The driving camera of a small rover tilts from 10° down to 35° up. This part carries it between a servo and a pivot. Datum: the tilt axis at the camera's middle; y back, z up; mm.
- Camera: 22 × 22, back face at y = 11. Two M2 screws enter from behind at x = ±7.5, z = -5. Its plug sits at z = 5.
- Servo horn: its end face at x = -16, its arm 1.5 thick and 4 wide with round ends, two screw holes 17 apart, hub 7.2 across.
- Pivot: a fixed steel pin of 3, reaching in from x = 16.6 on the other side.
- Above, a latch starts at y = 10, z = 14.6. Below, a base lies at z = -19.6.
- The servo gives at most 0.15 N m.
- Ten a year, used in dry dust.

A U-shaped cradle puts the camera's middle on the tilt axis, so the servo has almost no weight to lift.

The horn-side cheek is 6.2 mm thick. The horn lies in a pocket 1.5 mm deep that follows its outline, so the pocket's walls carry the torque and two small screws only hold it in. The other cheek, 4.5 mm thick, turns on the pin in a 3.3 mm hole.

A 2.4 mm back plate takes the camera's screws and has a 9 × 5 mm window for its plug. At 10° down the upper rear edge comes nearest the latch. A 1.6 mm chamfer there leaves 0.9 mm; a square edge would leave about half. The rear corners swing on a 17 mm radius, 2.6 mm clear of the base.

It is printed in PETG on its back, cheeks up, and needs no support.

The part in FreeCAD (millimetres):

```python
"""Camera cradle. Carries the front camera between the servo's horn and the pivot pin."""

import FreeCAD as App
import Part
from FreeCAD import Vector

GAP = 0.3  # play of a printed fit
PILOT_2 = 1.6
CAMERA_W = 22
CAMERA_BACK = 11
CAMERA_SCREWS, CAMERA_SOCKET_Z, CAMERA_PLATE = 15, 5, 2.4
HORN_CHEEK, PIN_CHEEK, CHEEK_FRONT, HORN_T, HORN_SCREWS = 6.2, 4.5, -6, 1.5, 17
CRADLE_X = -CAMERA_W / 2 - GAP - HORN_CHEEK, CAMERA_W / 2 + GAP + PIN_CHEEK
PIVOT_D = 3


def both(size):
    return -size, size


def around(middle, size):
    return middle - size / 2, middle + size / 2


def block(xs, ys, zs):
    size = [b - a for a, b in (xs, ys, zs)]
    return Part.makeBox(*size, Vector(xs[0], ys[0], zs[0]))


def rod(d, start, end):
    way = Vector(*end) - Vector(*start)
    return Part.makeCylinder(d / 2, way.Length, Vector(*start), way)


def camera_holes(y0, y1):
    holes = [rod(2.3, (x, y0, -CAMERA_SOCKET_Z), (x, y1, -CAMERA_SOCKET_Z)) for x in both(CAMERA_SCREWS / 2)]
    return holes + [block(both(4.5), (y0, y1), around(CAMERA_SOCKET_Z, 5))]


def horn_pocket(x, play):
    r, z = 2 + play, HORN_SCREWS / 2
    slot = Part.Wire([
        Part.LineSegment(Vector(x, -r, -z), Vector(x, -r, z)).toShape(),
        Part.Arc(Vector(x, -r, z), Vector(x, 0, z + r), Vector(x, r, z)).toShape(),
        Part.LineSegment(Vector(x, r, z), Vector(x, r, -z)).toShape(),
        Part.Arc(Vector(x, r, -z), Vector(x, 0, -z - r), Vector(x, -r, -z)).toShape(),
    ])
    arms = Part.Face(slot).extrude(Vector(HORN_T, 0, 0))
    hub = rod(2 * (3.6 + play), (x, 0, 0), (x + HORN_T, 0, 0))
    return arms.fuse(hub).removeSplitter()


back, (horn_x, pin_x) = CAMERA_BACK + CAMERA_PLATE, CRADLE_X
cradle = block(CRADLE_X, (CHEEK_FRONT, back), both(CAMERA_W / 2 + 1))
cradle = cradle.makeChamfer(1.6, [e for e in cradle.Edges if e.BoundBox.XLength > 1 and e.BoundBox.YLength < 1 and e.BoundBox.ZLength < 1])
cradle = cradle.cut(block(both(CAMERA_W / 2 + GAP), (CHEEK_FRONT, CAMERA_BACK), both(CAMERA_W)))
for hole in camera_holes(CAMERA_BACK, back):
    cradle = cradle.cut(hole)
cradle = cradle.cut(horn_pocket(horn_x, GAP / 2))
for z in both(HORN_SCREWS / 2):
    cradle = cradle.cut(rod(PILOT_2, (horn_x, 0, z), (0, 0, z)))
cradle = cradle.cut(rod(PIVOT_D + GAP, (0, 0, 0), (pin_x, 0, 0)))

result = cradle.removeSplitter()
Part.show(result)
```
